On the output shaft of an exoskeleton's hip reducer, a bevel pinion must sit 6 mm from the shaft's shoulder. This part keeps it there.

- Shaft: an 8 mm hexagon milled on an 8.7 mm round, with a 12 mm shoulder.
- Pinion: its flat back is 18.4 mm across.
- The pair turns inside a 28 mm bore.
- The gears push the pinion toward the shoulder with about 250 N at the peak, in either direction of drive.
- Surroundings: grease, up to about 50 °C.
- 120 a year.

A plain ring does this job, 6 mm long because that length sets how the gears mesh. The bore is 8.9 mm, which slips over the hexagon's corners with 0.2 mm to spare. At 13 mm outside, the ring covers the whole shoulder and stays well clear of the bore around it.

The load is small: 250 N on the 42 mm² that touch the shoulder is 6 MPa. Strength therefore doesn't choose the material. Wear does: 42CrMo4 won't be hammered thin by a repeated load as a soft metal might.

The ring is turned and parted off. Chamfers of 0.3 mm on all edges keep burrs from tilting the pinion.

CAD program (CadQuery, mm):

```python
"""Pinion spacer."""

import cadquery as cq

PLAY = 0.1
PINION_Z = (19, 28)
SPUR_FACE = 15
HEX_BLANK = 8.7
SPACER_D = 13

SPACER = (HEX_BLANK + 2 * PLAY, SPACER_D, SPUR_FACE - PINION_Z[1] + PINION_Z[0])


def make_ring(inner, outer, top, bottom=0.0):
    c = min(0.3, (top - bottom) / 8)
    return (
        cq.Workplane("XY", origin=(0, 0, bottom))
        .circle(outer / 2)
        .circle(inner / 2)
        .extrude(top - bottom)
        .faces("<Z or >Z")
        .edges()
        .chamfer(c)
    )


result = make_ring(*SPACER)
```
